First gear of a small toy gearbox, fixed on the motor's shaft.

Datum: the motor's face, z along the shaft.

- Shaft: 2 mm, with a knurl 0.15 mm over size, ending at z = 6. A boss on the motor's face reaches z = 1.5.
- It drives a plastic wheel of 32 teeth, module 0.5, 20°, unshifted, which lies from z = 3.4 to 5.9. The centres are 10.64 mm apart.
- The reduction must be at least 3:1.
- Another wheel passes over the shaft's end at z = 6.3.
- 8,000 rpm; 3 mN m steady and 6.6 mN m at peak, in both directions.
- Greased once, quiet enough for a living room.
- 200,000 a year.

Eleven teeth would give only 2.9:1, so the pinion has ten, for 3.2:1. Ten standard teeth would want 10.5 mm between centres. The extra 0.14 mm lets me shift the profile outward by 0.3 of a module, which thickens the teeth at the pitch circle. The roots are fully rounded.

At peak the teeth carry 6.6 / 2.5 = 2.6 N. Moulded acetal takes that, runs quietly on a plastic wheel and suits 200,000 a year.

The gear is 4 mm long, from z = 2 to 6. This covers the wheel's whole face, clears the motor's boss by 0.5 mm and uses the rest of the shaft for grip. The bore is 1.96 mm, a press fit on the knurl, with a coned lead-in. About 1 mm of plastic is left between bore and tooth root.

The model, in build123d:

```python
"""Motor pinion. Pressed onto the knurl of the motor's shaft.

Drawn with z = 0 on the end next to the motor, which lies 2 mm from the motor's face.
"""

from functools import cache
from math import acos, cos, degrees, radians, sin, tan
from build123d import *

DRAFT = 0.7
FINE = 0.5
SHIFT = 0.3
BACKLASH = 0.1
MOTOR_TEETH = 10
PINION_Z = (2, 6)
MOTOR_SHAFT_D, PINION_PRESS = 2, 0.04
CUT = Mode.SUBTRACT
ORIGIN = [(0, 0)]
STANDING = (Align.CENTER, Align.CENTER, Align.MIN)


def polar(r, angle):
    return r * cos(radians(angle)), r * sin(radians(angle))


def lean(height, draft=DRAFT):
    return abs(height) * tan(radians(draft))


def post(spots, root, tip, r, draft=DRAFT, mode=Mode.ADD):
    """Round posts or core holes along z: radius r at the tip, wider at the root by the draft."""
    wide, height = r + lean(tip - root, draft), abs(tip - root)
    with Locations(*[(x, y, min(root, tip)) for x, y in spots]):
        if draft:
            Cone(*((wide, r) if tip > root else (r, wide)), height, align=STANDING, mode=mode)
        else:
            Cylinder(r, height, align=STANDING, mode=mode)


def hole(spots, mouth, end, r, draft=0):
    post(spots, mouth, end, r, draft, CUT)


def bore(spots, mouth, end, r, draft=0):
    """A hole for a pin or shaft, with a lead-in at its mouth."""
    hole(spots, mouth, end, r, draft)
    hole(spots, mouth, mouth + (0.35 if end > mouth else -0.35), r + (lean(end - mouth, draft) - 0.02 if draft else 0), 40)


def prism(sketch, root, tip, draft=0, mode=Mode.ADD, plane=Plane.XY):
    """The sketch drawn from root to tip along the plane's normal, narrowing by the draft."""
    way = 1 if tip > root else -1
    if draft:
        with BuildPart() as drawn:
            extrude(Plane.XY * sketch if way > 0 else mirror(sketch, Plane.XY, mode=Mode.PRIVATE), abs(tip - root), dir=(0, 0, way), taper=draft)
        add(drawn.part.moved(plane.offset(root).location), mode=mode)
    else:
        extrude(plane.offset(root) * sketch, abs(tip - root), dir=plane.z_dir * way, mode=mode)


@cache
def involute(module, teeth, shift):
    """A 20 degree spur gear with a tooth on +x, and fully rounded roots."""
    pitch, pressure = module * teeth / 2, radians(20)
    base, tip, root = pitch * cos(pressure), pitch + module * (1 + shift), pitch - module * (1.25 - shift)
    unroll = lambda r: tan(acos(base / r)) - acos(base / r)
    thick = module * (radians(90) + 2 * shift * tan(pressure)) - BACKLASH / 2
    half = lambda r: degrees(thick / 2 / pitch + unroll(pitch) - unroll(max(r, base)))
    start = max(base, root + 0.4 * module)
    with BuildSketch() as gear:
        with BuildLine():
            for k in range(teeth):
                at = lambda r, way, n=k: polar(r, 360 * n / teeth + way * half(r))
                for way in (-1, 1):
                    ThreePointArc(at(start, way), at((start + tip) / 2, way), at(tip, way))
                Line(at(tip, -1), at(tip, 1))
                ThreePointArc(at(start, 1), polar(root, 360 * (k + 0.5) / teeth), at(start, -1, k + 1))
        make_face()
    return gear.sketch


height = PINION_Z[1] - PINION_Z[0]
with BuildPart() as pinion:
    prism(involute(FINE, MOTOR_TEETH, SHIFT), 0, height)
    bore(ORIGIN, 0, height, (MOTOR_SHAFT_D - PINION_PRESS) / 2)

result = pinion.part
```
